Job: a post that holds a drone's upper deck 17.5 mm above the plate below it. Four per aircraft, 8,000 a year.

An M3 screw comes up from below and reaches 5.5 mm into the post. Another comes down from the deck and reaches 6 mm. Both are tightened while someone holds the post with fingers. The deck presses with up to 45 N in a hard climb, shared by eight posts, but please let one post bear it all.

A capacitor lies beside the post, its side 5.5 mm from the post's axis. At one of the posts a 2.5 mm cable tie holds three thin wires, and it should not slide up or down.

Both screws need a thread, and together they take 11.5 of the 17.5 mm, so they can't meet. I turn the post from 6 mm aluminium bar and tap it M3 for 7.5 mm from each end. The tapping drills go 10 mm deep and meet in the middle. A 3.2 mm countersink starts each screw.

The 6 mm diameter leaves 2.5 mm to the capacitor. The end zones, 6 mm long, keep the full diameter and are knurled for the fingers. Between them a 5.5 mm long waist of 4.6 mm saves weight and gives the cable tie a groove to sit in.

The weakest section is where waist and thread overlap: 4.6 mm outside and 3 mm inside, or 9.5 mm². All 45 N on one post make less than 5 MPa, so plain 6061-T6 is enough.

The part in OpenSCAD (millimetres):

```openscad
// Short standoff. The knurl on its two end zones isn't drawn.

$fn = 96;

ARM_T = 5;
CLAMP_T = 2.5;
LONG_POST = 25;
SHORT_POST = LONG_POST - ARM_T - CLAMP_T;
POST_D = 6;
POST_WAIST = 4.6;
POST_KNURL = 6;
POST_COVE = 1;
POST_EDGE = 0.3;
POST_THREAD = 7.5;
POST_DRILL = 10;
POST_MOUTH = 3.2;
M3 = 3;
M3_CORE = 2.5;
MOUTH_ANGLE = 60;
length = SHORT_POST;
eps = 0.01;

module body() {
    r = POST_D / 2;
    rotate_extrude()
        difference() {
            polygon([
                [0, 0],
                [r - POST_EDGE, 0],
                [r, POST_EDGE],
                [r, length - POST_EDGE],
                [r - POST_EDGE, length],
                [0, length]
            ]);
            // waist, with a cove at each end
            hull()
                for (y = [POST_KNURL + POST_COVE, length - POST_KNURL - POST_COVE])
                    translate([POST_WAIST / 2 + POST_COVE, y])
                        circle(r = POST_COVE);
        }
}

// Threaded hole going up from z = 0: core drill, thread and countersunk mouth
module threaded_hole() {
    slope = tan(MOUTH_ANGLE / 2);
    translate([0, 0, -eps]) {
        cylinder(d = M3_CORE, h = POST_DRILL + eps);
        cylinder(d = M3, h = POST_THREAD + eps);
        cylinder(r1 = POST_MOUTH / 2 + eps * slope, r2 = 0,
                 h = POST_MOUTH / 2 / slope + eps);
    }
}

difference() {
    body();
    threaded_hole();
    translate([0, 0, length])
        mirror([0, 0, 1])
            threaded_hole();
}
```
